Two of these slide forward out of a simulator's cockpit frame and carry the screens; that makes 400 a year. Each runs in a clamping sleeve with a 34.4 mm bore, 125 mm long. Datum is the sleeve's front end. Behind the sleeve a 43 mm bore continues for at least 150 mm, with an 11 mm access hole 105 mm behind the sleeve, 25° inward from the top. In its shortest setting the arm meets a 34 mm upright tube 273 mm ahead of the datum. From there the upright runs 43 mm back, 176 mm inward and 377 mm up. The arm must pull out by 100 mm and no further. At full reach the moment at the sleeve is 55 N m.

The bore asks for a round 34 mm tube. A 2.5 mm wall gives a section modulus of 1,816 mm³, so 55 N m makes 30 MPa in S355.

The length is 518 mm along the centreline. At full reach the tail is still 20 mm behind the sleeve, so the sleeve guides the arm over its whole length in every setting.

A tapped M5 hole, 15 mm from the tail, takes a stop screw. It lies under the access hole in the shortest setting, so the screw goes in after the arm. Its head meets the sleeve after 100 mm. The thread is masked when the tube is coated.

The front end is mitred to halve the 84° between arm and upright, so two equal tubes meet on one outline. The cut is symmetrical, and one piece serves left and right.

The part in build123d (millimetres):

```python
"""Screen arm.

The origin is the middle of its tail; x runs forward along the tube, and z points to the stop screw's side, 25° inward from the top.
In the shortest setting the sleeve's front end, the brief's datum, is at x = 245.
The constants give places in the simulator, where forward is -x and that datum is at x = -830."""

from build123d import *

SHEET = 3.04
TUBE_D, TUBE_WALL = 48, 2.5
BRIDGE_END = (745, 90, 1018)
SCREEN_PLAY = 0.6
ELBOW_X = -1103
ARM_D = 34
ARM_TAIL = -585
ARM_STOP_X = -600
SCREEN = (45, 90)
SCREEN_X = -1060
SCREEN_Y = 424
SCREEN_Z = 1450
HEAD_PLATE_T = 6.35
LOW = (Align.CENTER, Align.CENTER, Align.MIN)
X = Vector(1, 0, 0)
Z = Vector(0, 0, 1)


def around(angle, point, side=1):
    """The point with its y multiplied by side, then turned by angle about the vertical axis."""
    return Vector(point[0], side * point[1], point[2]).rotate(Axis.Z, angle)


def frame(origin, z_dir, toward):
    """A place with its z along z_dir and its x as near to toward as can be."""
    z_dir = z_dir.normalized()
    return Plane(origin, x_dir=toward - z_dir * toward.dot(z_dir), z_dir=z_dir).location


def heading(place, way=Z):
    return (place * Pos(way)).position - place.position


class Member:
    """A round tube along its own x from a to b. It is mitred to the tubes that run from a to the points before, and from b to those after."""

    def __init__(self, a, b, before=(), after=(), up=Z):
        along = (b - a).normalized()
        self.place = frame(a, up - along * up.dot(along), along)
        self.length = (b - a).length
        own = lambda v: heading(self.place.inverse(), v)
        self.cuts = [Plane((0, 0, 0), z_dir=own((p - a).normalized() - along)) for p in before] or [Plane((0, 0, 0), z_dir=-X)]
        self.cuts += [Plane((self.length, 0, 0), z_dir=own((p - b).normalized() + along)) for p in after] or [Plane((self.length, 0, 0), z_dir=X)]
        self.free = heading(self.place, -self.cuts[0].z_dir - self.cuts[max(len(before), 1)].z_dir)


def bridge_end(node, side):
    return around(node, BRIDGE_END, side)


KNEE = bridge_end(-120, -1)
ELBOW = Vector(ELBOW_X, KNEE.Y, KNEE.Z)
UPRIGHT_TOP = Vector(SCREEN_X, -SCREEN_Y, SCREEN_Z - SCREEN[1] / 2 - SCREEN_PLAY - SHEET - HEAD_PLATE_T)
SCREEN_ARM = Member(Vector(ARM_TAIL, KNEE.Y, KNEE.Z), ELBOW, [], [UPRIGHT_TOP], UPRIGHT_TOP - ELBOW)


def mitred(member, d=TUBE_D):
    with BuildPart() as tube:
        with BuildSketch(Plane.YZ.offset(-2 * d)):
            Circle(d / 2)
            Circle(d / 2 - TUBE_WALL, mode=Mode.SUBTRACT)
        extrude(amount=member.length + 4 * d)
        for cut in member.cuts:
            split(bisect_by=cut, keep=Keep.BOTTOM)
    return tube.part


with BuildPart() as tube:
    add(mitred(SCREEN_ARM, ARM_D))
    with Locations((ARM_TAIL - ARM_STOP_X, 0)):  # for the stop screw
        Cylinder(5 / 2, ARM_D, align=LOW, mode=Mode.SUBTRACT)

result = tube.part
```
